The last gear of a waterproof servo delivers 7.85 N·m to a horn that may pull sideways with 314 N; 3,000 are needed a year. Take z = 0 at the underside of its teeth. An 11-tooth pinion, module 0.7, 20°, shifted +0.4, drives it at 3.18:1 from 16.1 mm away, with teeth from z = -0.1 to 7.7. Two larger wheels turn on the pinion's axis: one 22.6 mm across at z = 6.5 to 9.8, and one 23.6 mm across at z = -4.3 to -2.8. Two 8 × 16 × 5 mm bearings guide it: the upper's inner ring spans z = 10.2 to 15.2, and the lower, z = -2.5 to 2.5, sits on a fixed post that ends at z = 2.3. An 8 × 1 mm O-ring seals at z = 15.8 to 17.1. The horn has 15 teeth, 7.6 mm across, and an M3 screw; the shaft may end at z = 23.6. A sensor shaft 4 mm across comes up through the post to z = 3.6 and ends in a springy blade, 2.08 mm thick, up to z = 6.0. A 3 mm spring pin stands 9 mm off the axis, up to z = 9.1; at mid-travel it lies opposite the pinion, and the gear turns 80° each way.

Wheel, shaft and spline are one piece, so no joint has to carry the full torque. The mesh force is 7.85 / 0.01225 = 641 N, which calls for case-hardened 16MnCr5. I turn it from bar, hob the 35 teeth, 6.2 mm wide, then harden and grind it.

The lower bearing's post is fixed, so the bearing's outer ring goes in the gear. A 19 mm skirt holds it in a 15.99 mm seat, partly inside the wheel, which saves height. The upper journal is 7.99 mm and slides into its ring.

The O-ring's track is ground to 7.94 mm and nickel-plated to 7.98 mm against wear and rust. A hob for the spline would run through that track, so its 90° vees are milled and run out above it. At their 6.4 mm root, around the M3 hole, torsion is 7,850 / 49 = 160 MPa.

A 2 mm slot grips the sensor's blade without play.

The model, in CadQuery:

```python
"""Output gear. Wheel, shaft and spline in one piece. Origin: the middle of the wheel's underside.
Sizes that end in _Z are heights above the underside of the servo, which lies at z = -37.9."""

from math import acos, cos, hypot, pi, radians, sin, tan
import cadquery as cq


class Teeth:
    def __init__(self, module, count, shift, thinning):
        self.module, self.count, self.shift, self.thinning = module, count, shift, thinning


LEAD_IN = 0.3
PRESSURE_ANGLE, SHIFT = 20, 0.4
OUTPUT_WHEEL = Teeth(0.7, 35, -SHIFT, 0.015)
SPLINE_TEETH, SPLINE_D, SPLINE_ROOT_D, SPLINE_L, SPLINE_BEVEL, SHAFT_TOP_Z = 15, 7.6, 6.4, 5.6, 0.6, 61.5
HORN_SCREW_D = 3
HORN_THREAD = 7
OUTPUT_Z, OUTPUT_T, HUB_D, HUB_TOP_Z, HUB_FILLET = 37.9, 6.2, 9, 48, 0.6
SKIRT_D, SKIRT_Z, HOLLOW_Z = 19, 35.4, 41.7  # the skirt holds the lower bearing, half of it below the mesh
BEARING_BORE = 8
BEARING_D = 16
BEARING_W = 5
RACE_RELIEF_D = 13
END_PLAY = 0.1
BEARING_FIT = 0.01  # the outer rings are pressed in at the bench and the inner rings slide on, so no press force crosses the balls
JOURNAL_D, RECESS_D = BEARING_BORE - BEARING_FIT, BEARING_D - BEARING_FIT
TRACK_D, TRACK_TOP_Z, TRACK_LEAD = 7.94, 55, 0.4  # the O-ring's track is ground, then plated to 7.98
BLADE_SLOT_L, BLADE_SLOT_W, BLADE_SLOT_DEPTH = 5.5, 2, 2.5
STOP_HOLE = 3
STOP_AT = 9
STOP_DEPTH = 3.1
CEILING_Z = HUB_TOP_Z + END_PLAY
BEARING_SEAT_Z = CEILING_Z + BEARING_W


def polar(r, angle):
    return r * cos(angle), r * sin(angle)


def seat(d, depth, lead=LEAD_IN):
    """A flat-bottomed hole toward -z with its lead-in chamfer, to be subtracted."""
    return (
        cq.Workplane("XZ")
        .polyline([(0, 0), (d / 2 + lead, 0), (d / 2, -lead), (d / 2, -depth), (0, -depth)])
        .close()
        .revolve(360, (0, 0, 0), (0, 1, 0))
    )


def rings(low, high):
    """Selects the circles around the gear's axis between two heights."""
    return cq.selectors.BoxSelector((-1, -1, low - 0.1), (1, 1, high + 0.1))


def tip_d(teeth):
    return teeth.module * (teeth.count + 2 + 2 * teeth.shift)


def root_d(teeth):
    return teeth.module * (teeth.count - 2.5 + 2 * teeth.shift)


def half_tooth(teeth, r):
    """Half the angle that a tooth spans at radius r."""
    m, z, x, alpha = teeth.module, teeth.count, teeth.shift, radians(PRESSURE_ANGLE)
    roll = acos(min(m * z / 2 * cos(alpha) / r, 1))
    return (m * (pi / 2 + 2 * x * tan(alpha)) - teeth.thinning) / (m * z) + tan(alpha) - alpha - (tan(roll) - roll)


def gear_outline(teeth):
    """Involute teeth with round roots; one tooth points along +x."""
    m, z, alpha = teeth.module, teeth.count, radians(PRESSURE_ANGLE)
    tip, root, pitch = tip_d(teeth) / 2, root_d(teeth) / 2, m * z / 2
    foot = hypot(pitch * cos(alpha), max(pitch * sin(alpha) - m * (1 - teeth.shift) / sin(alpha), 0))
    radii = [foot + (tip - foot) * (k / 5) ** 1.5 for k in range(6)]
    outline = cq.Workplane("XY").moveTo(*polar(foot, -half_tooth(teeth, foot)))
    for k in range(z):
        mid, following = 2 * pi * k / z, 2 * pi * (k + 1) / z
        rise = [polar(r, mid - half_tooth(teeth, r)) for r in radii]
        fall = [polar(r, mid + half_tooth(teeth, r)) for r in radii[::-1]]
        outline = (
            outline.spline(rise[1:], includeCurrent=True)
            .threePointArc(polar(tip, mid), fall[0])
            .spline(fall[1:], includeCurrent=True)
            .threePointArc(polar(root, (mid + following) / 2), polar(foot, following - half_tooth(teeth, foot)))
        )
    return outline.close()


def level(z):
    return cq.Workplane("XY", origin=(0, 0, z - OUTPUT_Z))


vee = (
    cq.Workplane("XY")
    .polyline([(0, 0), (1, -1), (1, 1)])
    .close()
    .extrude(SPLINE_L + 1)
    .union(cq.Workplane(obj=cq.Solid.makeCone(0, 1, 1, cq.Vector(0, 0, 0), cq.Vector(1, 0, 0))))
)
vees = (
    level(SHAFT_TOP_Z - SPLINE_L)
    .polarArray(SPLINE_ROOT_D / 2, 0, 360, SPLINE_TEETH)
    .eachpoint(lambda place: vee.val().moved(place), True)
)

# Journal, the O-ring's track with its lead-in, and the spline with its bevel
shaft = (
    cq.Workplane("XZ", origin=(0, 0, -OUTPUT_Z))
    .polyline([
        (0, OUTPUT_Z),
        (JOURNAL_D / 2, OUTPUT_Z),
        (JOURNAL_D / 2, BEARING_SEAT_Z),
        (TRACK_D / 2, BEARING_SEAT_Z),
        (TRACK_D / 2, TRACK_TOP_Z),
        (SPLINE_D / 2, TRACK_TOP_Z + TRACK_LEAD),
        (SPLINE_D / 2, SHAFT_TOP_Z - SPLINE_BEVEL),
        (SPLINE_D / 2 - SPLINE_BEVEL, SHAFT_TOP_Z),
        (0, SHAFT_TOP_Z),
    ])
    .close()
    .revolve(360, (0, 0, 0), (0, 1, 0))
)

# Wheel, hub, skirt and shaft
gear = (
    gear_outline(OUTPUT_WHEEL)
    .extrude(OUTPUT_T)
    .union(level(OUTPUT_Z).circle(HUB_D / 2).extrude(HUB_TOP_Z - OUTPUT_Z))
    .union(level(SKIRT_Z).circle(SKIRT_D / 2).extrude(OUTPUT_Z - SKIRT_Z))
    .edges(rings(0, OUTPUT_T))
    .fillet(HUB_FILLET)
    .union(shaft)
)

# The spline's vees, which run out above the O-ring's track, and the horn screw's thread
gear = gear.cut(vees).cut(seat(HORN_SCREW_D, HORN_THREAD).translate((0, 0, SHAFT_TOP_Z - OUTPUT_Z)))

# Seat of the lower bearing, slot for the potentiometer's blade and hole for the stop pin
bearing_seat = seat(RECESS_D, BEARING_W).rotate((0, 0, 0), (1, 0, 0), 180).translate((0, 0, SKIRT_Z - OUTPUT_Z))
gear = (
    gear.cut(bearing_seat)
    .cut(level(SKIRT_Z).circle(RACE_RELIEF_D / 2).extrude(HOLLOW_Z - SKIRT_Z))
    .edges(rings(HOLLOW_Z - OUTPUT_Z, HOLLOW_Z - OUTPUT_Z))
    .fillet(HUB_FILLET)
    .cut(level(HOLLOW_Z).slot2D(BLADE_SLOT_L, BLADE_SLOT_W).extrude(BLADE_SLOT_DEPTH))
    .cut(cq.Workplane("XY", origin=(STOP_AT, 0, OUTPUT_T)).circle(STOP_HOLE / 2).extrude(-STOP_DEPTH))
)

result = gear
```
